We need a housing for the stop button, power switch and sockets at the rear corner of a hanging robot, 150 a year. People will hit the button hard.

Zero is the middle of the corner's flat outer face, 52.6 mm wide, at the height of the beams' centres. The face runs from 10 mm below to 14.6 mm above. Two 20 mm slotted beams leave the corner, their outer faces turned 60° from it. Each offers an M5 slot nut 32.4 mm to the side and 10.6 mm behind the face.

To be housed:
- stop switch, 16 mm neck, 27 mm deep, with a 28 mm button, facing outward
- rocker, opening 19.2 × 12.9 mm
- supply socket, 8 mm neck
- USB-B socket, 22 mm deep, M3 screws 26 mm apart

Robot arms swing past on both sides, so the housing should stay close to the corner. The leads run on along one beam to the electronics.

A blow on the button should end in the robot's frame, so the rims of the box's bottom and side walls bear on the corner's face and pass the push into it. Two wings, 5 mm thick, reach back along the beams with one M5 screw each and hold the box there.

The button's height matters as much. Its centre is 13 mm above the face's lower edge, so its rim passes the face by only 1 mm below and 2.4 mm above. A blow of 500 N on the upper rim tips the box about the face's upper edge and pulls on the wings with about 500 × 2.4 / 14.6 = 82 N. That is 41 N a wing, about 5 mm beside the middle of the side wall. The wings are 17 mm high, from just above the box's rounded lower edges to the top of the beams, so this bends the wall to 41 × 5 × 6 / (17 × 2²) = 18 MPa, which ASA bears. A box with its top level with the face's would sit 12 mm lower. There, 500 N on the button's lower rim, 13 mm below the face, would pull the wings outward with 500 × 13 / 10 = 650 N, too much for side walls of 2 mm. The price is that the back stays open above the face, 10 mm high.

I print it in ASA on the button's panel, so that panel comes out flat and the walls and wings rise from it.

The box is as wide as the corner, 52.6 mm, and 44 mm deep. The stop switch takes 27 mm of that, and the remaining 17 mm is for its leads. The walls are 2 mm. For the button's panel that would be too thin: a blow of 500 N through the switch's 22 mm bezel would bend it to between 50 MPa (edges held fast) and 100 MPa (edges free to turn), and ASA yields near 40 MPa. So the panel is 4 mm thick, which brings this down to 13 to 25 MPa.

Only the button faces outward, with a notch for its key so that it can't turn. The rocker is in one side, the USB and supply sockets in the other. The back is open for wiring, and the leads are laid into a slot that opens toward the corner, so no plug has to be threaded through a hole. The corner's face ends below that slot and doesn't close it, so a cable tie holds the supply leads to the stiff USB lead at the slot's far end.

The part in CadQuery (millimetres):

```python
"""Switch box. Bears on the rear corner block, and bolts to both beams by its wings. The stop button faces out; rocker and sockets are in its sides.
The origin is 25 mm behind the brief's zero and 33 mm below it; -y points outward and z up."""

import math
import cadquery as cq

SHOULDER_R = 75
M3_CLEAR, M5_CLEAR = 3.4, 5.5
BEAM = 20
BEAM_Y, BEAM_Z = 2, 33
BEAM_TOP = BEAM_Z + BEAM / 2
BEAM_FRONT = BEAM_Y - BEAM / 2
SLIP = 0.4
CORNER_TIP_X = 91.2
MOUNT_R = 95.5
SLEEVE_WALL = 5
SLEEVE_FRONT = BEAM_FRONT - SLEEVE_WALL
LID_CHAMFER = 0.8
SWITCH_BOX_D, SWITCH_BOX_BOTTOM, SWITCH_BOX_TOP, SWITCH_BOX_WALL, SWITCH_BOX_EDGE_R = 44, 22.6, 59.6, 2, 3
STOP_WALL = 4  # the button's panel takes the blows
WING_END_X, WING_SCREW_X, WING_BOTTOM, WING_TOP = 72, 79, 26, BEAM_TOP  # the wings start above the box's rounded lower edges
STOP_D = 16
STOP_Z = 36  # before the corner's face, which runs from 23 to 47.6, so that a blow ends there
SOCKET_SETBACK, JACK_Z, USB_SOCKET_Z = 22, 34, 52
JACK_D = 8
USB_SCREWS = 26
LEAD_SLOT_W = 4.8
ROCKER_SETBACK, ROCKER_Z = 17, 35
USB_W = 12
USB_H = 11


def turned(x, y, angle):
    """A point of the plan, turned about the origin."""
    c, s = math.cos(math.radians(angle)), math.sin(math.radians(angle))
    return x * c - y * s, x * s + y * c


def across(x, y, z):
    """The workplane square to the x axis at this point; its own x is the box's y."""
    return cq.Workplane("YZ", origin=(x, y, z))


def facing(y, z):
    """The workplane that faces outward at y, centred at height z; its own y is the box's z."""
    return cq.Workplane("XZ", origin=(0, y, z))


def corner_point(x, y):
    """A point at the end of a beam (x along it from its middle, y across it, with its outer face at BEAM_FRONT), in the box's coordinates."""
    a, b = turned(x, y - SHOULDER_R, -60)
    return a, b + MOUNT_R


CORNER_FACE_X, CORNER_FACE_Y = (abs(v) * s for v, s in zip(corner_point(CORNER_TIP_X, BEAM_FRONT), (1, -1)))
PANEL_Y = CORNER_FACE_Y - SWITCH_BOX_D
SOCKET_Y = PANEL_Y + SOCKET_SETBACK

wall, root_x = SWITCH_BOX_WALL, CORNER_TIP_X + SLEEVE_WALL * math.sqrt(3)
wing_screw = cq.Plane(
    origin=(*corner_point(WING_SCREW_X, BEAM_FRONT), BEAM_Z),
    xDir=(0, 0, 1),
    normal=(*turned(0, -1, -60), 0),
)
wing = (
    cq.Workplane("XY", origin=(0, 0, WING_BOTTOM))
    .polyline([corner_point(*p) for p in ((CORNER_TIP_X, BEAM_FRONT), (WING_END_X, BEAM_FRONT), (WING_END_X, SLEEVE_FRONT), (root_x, SLEEVE_FRONT))])
    .close()
    .extrude(WING_TOP - WING_BOTTOM)
    .cut(cq.Workplane(wing_screw).circle(M5_CLEAR / 2).extrude(SLEEVE_WALL))
)

width, height = 2 * CORNER_FACE_X, SWITCH_BOX_TOP - SWITCH_BOX_BOTTOM
middle_z = (SWITCH_BOX_BOTTOM + SWITCH_BOX_TOP) / 2
box = (
    facing(CORNER_FACE_Y, middle_z)
    .rect(width, height)
    .extrude(SWITCH_BOX_D)
    .edges("|Y")
    .fillet(SWITCH_BOX_EDGE_R)
    .faces("<Y")
    .edges()
    .chamfer(LID_CHAMFER)
    .union(wing)
    .union(wing.mirror("YZ"))
)
room = (
    facing(CORNER_FACE_Y, middle_z)
    .rect(width - 2 * wall, height - 2 * wall)
    .extrude(SWITCH_BOX_D - STOP_WALL)
)
box = box.cut(room)

# Openings: 16 mm button with its key, rocker of 19 x 13, M8 supply socket, USB-B socket
stop = (
    facing(PANEL_Y, STOP_Z)
    .circle((STOP_D + SLIP) / 2)
    .extrude(-STOP_WALL)
)
stop_key = facing(PANEL_Y, STOP_Z + STOP_D / 2).rect(2, 2.4).extrude(-STOP_WALL)
rocker = across(CORNER_FACE_X, PANEL_Y + ROCKER_SETBACK, ROCKER_Z).rect(12.9, 19.2).extrude(-STOP_WALL)
jack = across(-CORNER_FACE_X, SOCKET_Y, JACK_Z).circle((JACK_D + SLIP) / 2).extrude(STOP_WALL)
usb = across(-CORNER_FACE_X, SOCKET_Y, USB_SOCKET_Z).rect(USB_W, USB_H - 2).extrude(STOP_WALL)
usb_screws = (
    across(-CORNER_FACE_X, SOCKET_Y, USB_SOCKET_Z)
    .rarray(USB_SCREWS, 1, 2, 1)
    .circle(M3_CLEAR / 2)
    .extrude(STOP_WALL)
)
# The leads are laid into a slot that is open toward the corner block
lead_slot = (
    across(CORNER_FACE_X, CORNER_FACE_Y, USB_SOCKET_Z)
    .slot2D(2 * (CORNER_FACE_Y - SOCKET_Y) + LEAD_SLOT_W, LEAD_SLOT_W)
    .extrude(-STOP_WALL)
)
for opening in (stop, stop_key, rocker, jack, usb, usb_screws, lead_slot):
    box = box.cut(opening)  # through the thickest wall; behind the others is only the room

result = box
```
